A heavy instrument lid tips up for service and must stay up by itself. This stay links it to the base and remains in place when the lid is shut.
- Datum: the pivot on the lid. An M4 standoff, pressed into the stay, turns there on a shoulder screw in the lid's skirt; its shank needs a 7.1 mm hole. It sets the middle of the stay's sheet 13 mm to the side of the middle of the skirt.
- A fixed 5 mm pin in the base lies 170 mm from the pivot with the lid shut, 237 mm where the lid is to rest, and 240 mm where it must stop.
- Between the washers on that pin there is 3 mm of room.
- At rest the lid pushes the pivot toward the pin with 57 N.
- It must catch without being guided by hand, and let go only after the lid has been raised a little.
- 40 are needed a year.

The lid's weight presses the stay lengthwise, but from 13 mm to its side, so it must withstand both buckling and bending. I use 2 mm galvanised sheet, 18 mm wide, with a 5.5 mm slot for the pin. Taken as slotted over its whole length, it has I = 12.5 x 2³ / 12 = 8.3 mm⁴ and buckles at about π² x 210,000 x 8.3 / 237² = 306 N, five times the load. Bending sizes it: beside the standoff it is 57 x 13 = 741 N mm. With the standoff's hole taken out, the section has 10.9 x 2² / 6 = 7.3 mm³, which gives 102 N/mm²; such sheet yields at 140 N/mm² or more, so it holds. The sheet leaves 1 mm of play between the washers, so the stay drops freely.

The slot runs from 167 to 240 mm from the pivot: 3 mm spare when shut, and a hard stop when open. At its far end it turns up into a notch 7 mm high. There the stay falls on to the pin by its own weight. The notch leans back 3 mm toward the pivot, so the load holds the pin in, and the lid must go up to the stop before the stay can be lifted. One laser cut makes all of it, with no bend.

The part in CadQuery (millimetres):

```python
"""Prop. Its pivot is the x axis and its outer face lies on x = 0; it runs toward -y, with the notch upward."""

import math
import cadquery as cq

PLATE = 2
SHIELD_POST_D = 7.1
RUBBER_FOOT_H = 20  # height
FOOT_H, BASE_H = RUBBER_FOOT_H, 64
PLATE_Z = FOOT_H + BASE_H
PIN_DROP = 12.5
HINGE_Z = PLATE_Z - PIN_DROP
PROP_PIVOT_Y, PROP_PIN_Y, PROP_PIN_Z = 50, -120, PLATE_Z - 21
PROP_L, PROP_W, PROP_SLOT, PROP_OVER, PROP_DROP, PROP_HOOK = 240, 18, 5.5, 3, 7, 3
PROP_SHUT = math.hypot(PROP_PIVOT_Y - PROP_PIN_Y, HINGE_Z - PROP_PIN_Z)

catch = (-PROP_L, 0), (PROP_HOOK - PROP_L, PROP_DROP), (-PROP_L, PROP_DROP)


def hooked_slot(start, width):
    slot = (
        cq.Workplane("YZ")
        .center((start - PROP_L) / 2, 0)
        .slot2D(start + PROP_L + width, width)
        .extrude(-PLATE)
    )
    hook = cq.Workplane("YZ").polyline(catch).close().offset2D(width / 2).extrude(-PLATE)
    return slot.union(hook)


prop = (
    hooked_slot(0, PROP_W)
    .cut(hooked_slot(PROP_OVER - round(PROP_SHUT), PROP_SLOT))
    .cut(cq.Workplane("YZ").circle(SHIELD_POST_D / 2).extrude(-PLATE))
)

result = prop
```
